A drone's battery hatch needs a ledge under its rear corners and rear edge, fixed inside the fuselage roof. In mm: x aft of the nose, y from the centre, z above ground.
- The roof is 1.3 thick. Its crown is at z 448 (x 515), 454 (x 600) and 458 (x 727).
- The hatch's side edges lie in a plane that rises 9° aft through z 416.5 at x 515. The roof is 103 from the centre there, and 92 at x 600. The hatch ends at x 675.
- M3 hatch screws, square to the roof: (515, ±94) and (600, ±84).
- Foam gasket 5 wide and 1.5 thick, squeezed to 1.1.
- Side ledges end at x 502; a frame stands at x 758.
- Aerial at x 727: M6 stud 15 long, with a nut inside.
- Batteries need an opening 110 wide as far as x 650.
- Suction on the hatch: 40 N over five screws.
- 100 a year.

The ledge must follow a doubly curved roof and hold screws at four different angles. Sintered PA12 gives that without a tool.

It is a U: two arms beside the opening, and a deck under the crown that runs to x 753, just short of the frame. It is 5 mm thick, because the arms reach inward unsupported and carry the hatch screws. They reach 19 mm in from the roof's outline, which leaves about 147 mm of opening at x 600.

Each screw gets a 9 mm boss, square to the roof, with a 4 mm hole for a melted-in thread insert. A rebate 5.3 mm wide sets the gasket's squeezed height at 1.1 mm.

The arms reach 8 mm below the hatch edge, and are bonded to the roof over the upper 6.5 mm of that. Their foot ends in a 1.5 mm land, as it would otherwise run out to a feather edge. Under the aerial a 16 mm pad gives the nut a flat seat.

The model, in FreeCAD:

```python
"""Spine rim, in the frame of the hatch's side edges: the origin is 70 aft of the nose and 346 above ground, x rises 9 degrees aft, and z is square to it."""

import math
import FreeCAD as App
import Part
from FreeCAD import Vector

BOND = 0.12  # glue line
POD_WALL = 1.3
DRAFT = 0.045  # the belly's and the crown's slope from the centre seam
POD = [
    (0, 3, 317, 320, 323, 0, 0),
    (30, 22, 286, 323, 340, 0, 0),
    (85, 48, 249, 331, 361, 0.3, 0),
    (150, 71, 240, 343, 383, 0.8, 0),
    (260, 96, 240, 362, 411, 1, 0),
    (420, 113, 240, 384, 437, 1, 0),
    (560, 118, 240, 396, 452, 1, 0),
    (720, 118, 240, 400, 458, 1, 0),
    (880, 115, 240, 392, 455, 1, 0),
    (1030, 105, 240, 379, 441, 1, 0.2),
    (1200, 79, 264, 365, 415, 1, 0.6),
    (1358, 46, 305, 362, 391, 1, 1),
]
FRONT_HATCH = App.Placement(Vector(70, 0, 346), App.Rotation(Vector(0, 1, 0), -9))
FRONT_HATCH_LENGTH = 615
SIDE_RIM = (115, 438)
SPINE_RIM_T, SPINE_RIM_END = 5, 692  # thicker than the other rims, as its two arms carry hatch screws
FRONT_LEDGE = 19
END_LEDGE = 22
RIM_FOOT, RIM_LAND = 8, 1.5  # how far a rim reaches below its sill, and the height of its blunt edge there
GASKET_W = 5
GASKET_FITTED = 1.1
ANTENNA_X = 727


def slab(x0, x1, y0, y1, z0, z1):
    return Part.makeBox(x1 - x0, y1 - y0, z1 - z0, Vector(x0, y0, z0))


def rod(d, start, end):
    along = end - start
    return Part.makeCylinder(d / 2, along.Length, start, along)


def mix(a, b, share):
    return a + (b - a) * share


def solve(rising, low=0.0, high=1.0):
    for _ in range(40):
        middle = (low + high) / 2
        low, high = (low, middle) if rising(middle) > 0 else (middle, high)
    return low


def bezier(points, t):
    while len(points) > 1:
        points = [[mix(u, v, t) for u, v in zip(a, b)] for a, b in zip(points, points[1:])]
    return points[0]


def faired(rows, x):
    """The row at x, on curves that pass through the given rows and never overshoot them."""
    rates = [[(v - u) / (b[0] - a[0]) for u, v in zip(a, b)] for a, b in zip(rows, rows[1:])]
    slopes = [rates[0], *([2 * p * q / (p + q) if p * q > 0 else 0 for p, q in zip(a, b)] for a, b in zip(rates, rates[1:])), rates[-1]]
    k = sum(r[0] <= x for r in rows) - 1
    h = rows[k + 1][0] - rows[k][0]
    t = (x - rows[k][0]) / h
    return [bezier([[a], [a + h * p / 3], [b - h * q / 3], [b]], t)[0] for a, b, p, q in zip(rows[k], rows[k + 1], slopes[k], slopes[k + 1])]


def pod_curves(x, wall=0.0):
    """The right half of the pod's section as (y, z), wall inside its surface: keel, side and roof."""
    row, ahead = faired(POD, x), faired(POD, x + 1)
    _, w, keel, shoulder, crown, chine, roof = row
    side, floor, top = (wall * math.hypot(1, ahead[i] - row[i]) for i in (1, 2, 4))
    flat, knee, eave = mix(0.15, 0.6, chine) * w, mix(0.55, 0.97, chine) * w, mix(0.55, 0.85, roof)
    lower = [
        (flat - 0.15 * side, keel + floor + DRAFT * flat),
        (knee - mix(0.5, 1, chine) * side, keel + floor + DRAFT * knee),
        (mix(0.92, 0.97, chine) * w - side, mix(keel, shoulder, mix(0.5, 0.12, chine)) + mix(0.5, 0.2, chine) * floor),
        (w - side, shoulder),
    ]
    upper = [
        (w - side, shoulder),
        (0.94 * w - side, mix(shoulder, crown, eave) - eave * top),
        (eave * (w - side), crown - top - DRAFT * eave * w),
        (0, crown - top),
    ]
    return (0, keel + floor), lower, upper


def pod_section(x, wall=0.0):
    """The whole section."""
    keel, lower, upper = pod_curves(x, wall)
    runs = [lower, upper, *([(-y, z) for y, z in run[::-1]] for run in (upper, lower))]
    bottom = Vector(x, *keel)
    edges = [Part.makeLine(bottom, Vector(x, *runs[0][0]))]
    for run in runs:
        curve = Part.BezierCurve()
        curve.setPoles([Vector(x, *p) for p in run])
        edges.append(curve.toShape())
    edges.append(Part.makeLine(Vector(x, *runs[-1][-1]), bottom))
    return Part.Wire(edges)


def stations(start, end):
    count = max(round((end - start) / 18), 8)
    return [mix(start, end, math.sin(math.pi / 2 * k / count) ** 2) for k in range(count + 1)]


def pod_body(wall, start, end):
    return Part.makeLoft([pod_section(x, wall) for x in stations(start, end)], True, False, False, 8)


def roof_place(x, hatch, above):
    """A point on the roof's right side, so far above a hatch's sill, and the roof's normal there."""
    point = lambda x, t: Vector(x, *bezier(pod_curves(x)[2], t))
    t = solve(lambda t: hatch.inverse().multVec(point(x, t)).z - above)
    along = point(x + 1, t) - point(x - 1, t)
    across = point(x, t + 0.01) - point(x, t - 0.01)
    normal = across.cross(along)
    normal.normalize()
    return point(x, t), normal


FRONT_HATCH_SCREWS = [roof_place(x, FRONT_HATCH, above) for x, above in ((515, 6.5), (600, 5))]  # on each side


def left(place):
    """The place on the other side of the centre plane."""
    return tuple(Vector(v.x, -v.y, v.z) for v in place)


def both(*places):
    return [*places, *map(left, places)]


def roof_plan(sill, start, end, inset=0.0, z=0.0, wall=0.0):
    """The roof's outline from start to end along a sill, z above it and wall inside its surface, drawn in by inset at each side."""
    side = []
    for x in stations(start, end):
        at = sill.multVec(Vector(x, 0, z))
        roof = pod_curves(at.x, wall)[2]
        side.append(Vector(x, bezier(roof, solve(lambda t: bezier(roof, t)[1] - at.z))[0] - inset, 0))
    other = [Vector(p.x, -p.y, 0) for p in reversed(side)]
    halves = []
    for points in (side, other):
        curve = Part.BSplineCurve()
        curve.interpolate(points)
        halves.append(curve.toShape())
    return Part.Face(Part.Wire([
        halves[0],
        Part.makeLine(side[-1], other[0]),
        halves[1],
        Part.makeLine(other[-1], side[0]),
    ]))


def extrude_both(face, amount):
    return face.translated(Vector(0, 0, -amount)).extrude(Vector(0, 0, 2 * amount))


def hatch_plan(sill, length, ledge, back=0.0):
    """The opening inside a hatch's rim, in the sill's plane, or an outline so far back on the rim."""
    return roof_plan(sill, END_LEDGE - back, length - END_LEDGE + back, ledge - back)


def rim_plan(sill, start, end):
    """Trims a rim's foot to a land, where the roof is so flat that it would run out thin."""
    return roof_plan(sill, start - 5, end + 5, z=RIM_LAND - RIM_FOOT, wall=POD_WALL + BOND)


def hatch_rim(sill, length, ledge, start, end, screws, posts, thickness):
    """The lip that is bonded under a hatch's edge, from start to end along its sill, with a rebate for the gasket and a boss for each screw"""
    x0, x1 = sill.Base.x + start - 25, sill.Base.x + end + 25
    to_sill = sill.inverse().toMatrix()
    inside = lambda wall: pod_body(POD_WALL + wall, x0, x1).transformed(to_sill)

    hollow = inside(BOND + thickness)
    for post in [*(rod(9, point, point - normal * 7.5) for point, normal in screws), *posts]:
        hollow = hollow.cut(post.transformed(to_sill))

    rebate = hatch_plan(sill, length, ledge, GASKET_W + 0.3).extrude(Vector(0, 0, 80))
    rebate = rebate.cut(inside(GASKET_FITTED))

    rim = inside(BOND).common(slab(start, end, -140, 140, -RIM_FOOT, 80))
    rim = rim.cut(hollow)
    rim = rim.cut(extrude_both(hatch_plan(sill, length, ledge), 80))
    rim = rim.cut(rebate)
    for point, normal in screws:
        rim = rim.cut(rod(4, point - normal * 10, point + normal * 10).transformed(to_sill))
    return rim


crown = faired(POD, ANTENNA_X)[4]
seat = rod(16, Vector(ANTENNA_X, 0, crown - 7), Vector(ANTENNA_X, 0, crown + 2))
span = SIDE_RIM[1], SPINE_RIM_END
rim = hatch_rim(FRONT_HATCH, FRONT_HATCH_LENGTH, FRONT_LEDGE, *span, both(*FRONT_HATCH_SCREWS), [seat], SPINE_RIM_T)
rim = rim.common(extrude_both(rim_plan(FRONT_HATCH, *span), 80))
bore = rod(6.6, Vector(ANTENNA_X, 0, crown - 9), Vector(ANTENNA_X, 0, crown + 2))
rim = rim.cut(bore.transformed(FRONT_HATCH.inverse().toMatrix()))

result = rim.removeSplitter()
Part.show(result)
```
